In the head of a sack gripper, a rocker on the right flap shaft ends each swing against one of two polyurethane buffers, 41 mm above and below the shaft's height and 31.5 mm behind the front wall's inner face; the bracket wanted here holds both against up to 2.1 kN each, pushing toward the head's middle. Measured inward from the shaft, the rocker first touches a buffer at 39 mm, the buffers are 40 mm long on M8 studs of 23 mm with 6 mm spacer washers behind them, and the edge of a 10 mm plate on the wall offers support at 92 mm, between 55 and 68 mm above the shaft. M8 screws come through the 6 mm wall from outside, 65 mm inward and 22 and 55 mm below the shaft, where no spanner reaches the inside; one per machine, 40 a year.

Buffer and washer end 85 mm from the shaft and the support begins at 92, so a 7 mm leg fills the space exactly. Rolled angle 60 × 40 × 7 in S355 has that leg and a foot for the wall in one, and needs only a saw and a drill jig.

The 60 mm leg carries the buffers in two 9 mm holes. At the lower one, 2.1 kN acts 24.5 mm beyond the foot; over some 62 mm of the leg's length that is about 100 MPa. The upper buffer lies above the screws, so the angle runs up to 76 mm over the shaft and leans on the plate's edge there.

The 40 mm leg lies on the wall. The lower buffer's thrust tries to lift it, with 2.1 × 31.5 / 27 = 2.45 kN shared by the two screws. Its 10.5 mm holes take the pilots of M8 weld nuts, so the screws are tightened from outside.

The model, in CadQuery:

```python
"""Right buffer bracket. z = 0 is its lower end, 66 below the shaft; x runs from the heel toward the shaft, y from the wall's inner face into the head."""

import math
import cadquery as cq

SIDES = (1, -1)
CLEAR = {5: 5.5, 6: 6.6, 8: 9, 10: 11, 12: 13.5, 16: 17.5}  # ISO 273, medium
WELD_NUTS = {8: (14, 6.5, 10.5, 0.9), 10: (17, 8, 12.5, 1.15), 16: (24, 13, 18.8, 1.8)}  # DIN 929: flats, height, hole for its pilot, pilot's height


def polar(r, degrees):
    return r * math.cos(math.radians(degrees)), r * math.sin(math.radians(degrees))


HEAD_D = 240
HEAD_T = 6
WALL_Y = HEAD_D / 2 - HEAD_T
BRACKET_SCREWS = [(52, 68), (-52, 68), (-27, 3), (27, 3)]
STOP_SCREW_X, STOP_SCREW_Z = 90, (-22, -55)
SWING = 72
HUB_L = 40
LEVER_T = 15
LEVER_Y = 50
ROCKER = 51
ROCKER_Y = LEVER_T / 2 - LEVER_Y - HUB_L
BRACKET_EDGE = 11
STOP_A, STOP_B, STOP_T, STOP_Z = 40, 60, 7, (-66, 76)  # angle bar, DIN 1029
STOP_X = BRACKET_SCREWS[0][0] + BRACKET_EDGE  # the heel, from the head's middle: here the angle's upper end bears on the edge of the plate on the wall
BUFFER_Z = polar(ROCKER, SWING / 2)[0]


def stop_jig(side):
    """The angle's heel is the z axis; its short leg lies on the head's front wall. side = -1 mirrors the holes, for the left flap's bracket."""
    height = lambda z: z - STOP_Z[0] if side > 0 else STOP_Z[1] - z
    screws = (
        cq.Workplane("XZ")
        .pushPoints([(STOP_SCREW_X - STOP_X, height(z)) for z in STOP_SCREW_Z])
        .circle(WELD_NUTS[8][2] / 2)
        .extrude(-STOP_T)
    )
    buffers = (
        cq.Workplane("YZ")
        .pushPoints([(WALL_Y + ROCKER_Y, height(s * BUFFER_Z)) for s in SIDES])
        .circle(CLEAR[8] / 2)
        .extrude(STOP_T)
    )
    return screws, buffers


side = 1

angle = (
    cq.Workplane("XY")
    .polyline([(0, 0), (STOP_A, 0), (STOP_A, STOP_T), (STOP_T, STOP_T), (STOP_T, STOP_B), (0, STOP_B)])
    .close()
    .extrude(STOP_Z[1] - STOP_Z[0])
)

screws, buffers = stop_jig(side)
result = angle.cut(screws).cut(buffers)
```
